Under a barn robot, a sprung plastic slide carries a floor sensor, and this part guides it inside a fixed upright steel tube of 54.0 mm bore, 107 mm long. From the tube's lower end upward, the slide is 44 mm in diameter up to a shoulder at 42 mm, then a 20 mm stem whose retaining ring must come to rest at 108 mm; it rises 25 mm when it meets an edge, against a 38 mm wide spring that sits on the shoulder, is 48 mm long at rest and pushes with 29 to 78 N. An M8 set screw in the tube's wall, 98 mm up, can hold the part. It works in slurry from -10 to 40 °C without grease, and 160 are made a year.

It has to guide, hold the spring and never seize in slurry. HDPE doesn't corrode or take up water, and the plastic slide runs in it without grease.

The part is a sleeve, 53.7 mm outside and 108 mm long, so the ring rests on its top. A 44.5 mm bore guides the slide below, and a 20.5 mm bore guides the stem above. With guidance at both ends, an edge that strikes from the side is less likely to jam the slide. The wide bore stops at 90 mm, which is the spring's seat.

The 18 mm thick top end is also where the set screw presses, so it can't pinch the wide bore. On a smooth side, only the screw's grip would hold the part against the spring's 78 N, and from 20 to -10 °C the plastic shrinks by about 0.24 mm across, which loosens that grip. So the screw's tip goes into a groove round the part, 8.5 mm wide and 3 mm deep, with its middle 98 mm up; the shrinkage still leaves the tip more than 2.5 mm deep in it. A blind hole would hold as well, but it would have to be lined up with the screw inside the tube, while the groove meets the screw at any angle. Outside there is about 0.3 mm of play; from 20 to 40 °C the plastic grows by about 0.16 mm, so it can still be drawn out. At 160 a year it is turned from rod.

CAD program (CadQuery, mm):

```python
"""Sensor holder. Guides the slide at its lower end and the stem at its upper one; the spring lies inside."""

import cadquery as cq

HOLDER_D = 53.7
HOLDER_L = 108
HOLDER_SEAT = 90
PROBE_D = 44
STEM_D = 20
SCREW_Z, GROOVE_W, GROOVE_DEEP = 98, 8.5, 3  # the tip of the M8 set screw holds the part by this groove

r, bore, neck = HOLDER_D / 2, PROBE_D / 2 + 0.25, STEM_D / 2 + 0.25
groove, low, high = r - GROOVE_DEEP, SCREW_Z - GROOVE_W / 2, SCREW_Z + GROOVE_W / 2

# half section (radius, z), revolved about the z axis
profile = [
    (bore + 0.5, 0), (r - 0.5, 0), (r, 0.5),
    (r, low), (groove, low), (groove, high), (r, high),
    (r, HOLDER_L - 0.5), (r - 0.5, HOLDER_L),
    (neck, HOLDER_L), (neck, HOLDER_SEAT), (bore, HOLDER_SEAT), (bore, 0.5),
]
result = cq.Workplane("XZ").polyline(profile).close().revolve(360, (0, 0, 0), (0, 1, 0))
```
